Needed: 100 a year of the cover that closes the underside of a round indoor robot, hides its floor plate and lets cooling air in.

Heights are from the ground, positions from the base's axis, with front at -y.

- Floor plate: underside at 35, radius 228. Four M4 posts hang from it to 23 high, at (±100, -175) and (±135, 130).
- The side cover's lower edge is at 46, outer radius 241.
- Three wheels, 125 mm across and 40 wide, occupy radii 175 to 215 at 90°, 210° and 330°.
- Three round skids, 24 across, reach down at radius 202, at 30°, 150° and 270°.
- The battery slides out forward with its underside at 49.5.
- Air intake 4.5 L/s. Keep at least 15 ground clearance.
- It carries only its own weight.

A shallow dish nearly half a metre across with no load suits vacuum forming: 3 mm ABS, then routed and painted. The wall leans 13°, so the sheet leaves its tool freely, and a 10 mm radius joins it to the bottom.

The underside lies 20 mm off the ground, so the inner face meets the posts at 23 mm. The rim is trimmed at 45.5 mm: 0.5 mm under the side cover, and low enough for the battery to pass over it.

Each wheel opening is 48 x 110 mm. That leaves 4 mm beside the wheel, and about 6.5 mm at each end, where the wheel is 97 mm long at the tray's inner face. The skids pass through 26 mm holes. Five slots, 80 x 8 mm, give about 3,100 mm² for the air, which then enters at 1.4 m/s at most. All openings are cut straight down, so they are routed from one side.

CAD program (FreeCAD, mm):

```python
"""Under tray."""

import math
import FreeCAD as App
import Part
from FreeCAD import Vector

FORMED = 3  # wall of the vacuum-formed covers
SEAM = 0.5  # the rim ends this far below the side cover's lower edge
SKIRT_Z = 46
TRAY_R, TRAY_LOW_R, TRAY_Z = 237, 231, 20
TRAY_WHEEL = (171, 219, 110)  # wheel opening: from radius, to radius, length
VENT_L, VENT_W, VENT_PITCH, VENTS = 80, 8, 16, 5
SKID_ANGLES = (30, 150, 270)
SKID_R = 202
SKID_D = 24
WHEEL_ANGLES = (90, 210, 330)
WHEEL_D = 125
AXLE_Z = WHEEL_D / 2
DRIVE_H = 45
FLOOR_T = 5
FLOOR_Z = AXLE_Z - DRIVE_H / 2  # top of the floor plate
TRAY_POSTS = [(-100, -175), (100, -175), (-135, 130), (135, 130)]
CLEAR = {2: 2.4, 2.5: 2.9, 3: 3.4, 4: 4.5, 5: 5.5}


def polar(radius, angle):
    return radius * math.cos(math.radians(angle)), radius * math.sin(math.radians(angle))


SKIDS = [polar(SKID_R, a) for a in SKID_ANGLES]


def dish(wall, radius=10):
    """A dish of the given wall, revolved about Z, its outer corner rounded by radius."""
    lean = (TRAY_R - TRAY_LOW_R) / (SKIRT_Z - TRAY_Z)
    angle = math.atan(lean)
    rim_z = SKIRT_Z - SEAM
    rim_r = TRAY_LOW_R + (rim_z - TRAY_Z) * lean
    # both corner arcs share one centre
    centre = Vector(TRAY_LOW_R + radius * lean - radius / math.cos(angle), 0, TRAY_Z + radius)

    def on_arc(r, a):
        return centre + Vector(r * math.cos(a), 0, r * math.sin(a))

    def corner(r):
        return [on_arc(r, a) for a in (-math.pi / 2, -(math.pi / 2 + angle) / 2, -angle)]

    outer = corner(radius)
    inner = corner(radius - wall)
    rim_outer = Vector(rim_r, 0, rim_z)
    rim_inner = Vector(rim_r - wall / math.cos(angle), 0, rim_z)
    low = Vector(0, 0, TRAY_Z)
    high = Vector(0, 0, TRAY_Z + wall)
    section = Part.Wire([
        Part.makeLine(low, outer[0]),
        Part.Arc(*outer).toShape(),
        Part.makeLine(outer[2], rim_outer),
        Part.makeLine(rim_outer, rim_inner),
        Part.makeLine(rim_inner, inner[2]),
        Part.Arc(*reversed(inner)).toShape(),
        Part.makeLine(inner[0], high),
        Part.makeLine(high, low),
    ])
    return Part.Face(section).revolve(Vector(0, 0, 0), Vector(0, 0, 1), 360)


def slot(length, width, height, y):
    """A slot along X, centred on (0, y), standing on the XY plane."""
    r = width / 2
    x = length / 2 - r
    outline = Part.Wire([
        Part.makeLine(Vector(-x, y - r, 0), Vector(x, y - r, 0)),
        Part.Arc(Vector(x, y - r, 0), Vector(x + r, y, 0), Vector(x, y + r, 0)).toShape(),
        Part.makeLine(Vector(x, y + r, 0), Vector(-x, y + r, 0)),
        Part.Arc(Vector(-x, y + r, 0), Vector(-x - r, y, 0), Vector(-x, y - r, 0)).toShape(),
    ])
    return Part.Face(outline).extrude(Vector(0, 0, height))


near, far, length = TRAY_WHEEL
tray = dish(FORMED)

# underside
depth = FLOOR_Z - FLOOR_T
opening = Part.makeBox(far - near, length, depth, Vector(near, -length / 2, 0))
opening = opening.makeFillet(8, [e for e in opening.Edges if e.BoundBox.ZLength > depth / 2])
cuts = [opening.rotated(Vector(0, 0, 0), Vector(0, 0, 1), a) for a in WHEEL_ANGLES]
for i in range(VENTS):
    cuts.append(slot(VENT_L, VENT_W, depth, (i - (VENTS - 1) / 2) * VENT_PITCH))
for x, y in TRAY_POSTS:
    cuts.append(Part.makeCylinder(CLEAR[4] / 2, depth, Vector(x, y, 0)))
for x, y in SKIDS:
    cuts.append(Part.makeCylinder(SKID_D / 2 + 1, depth, Vector(x, y, 0)))
tray = tray.cut(cuts).removeSplitter()

result = tray
Part.show(result)
```
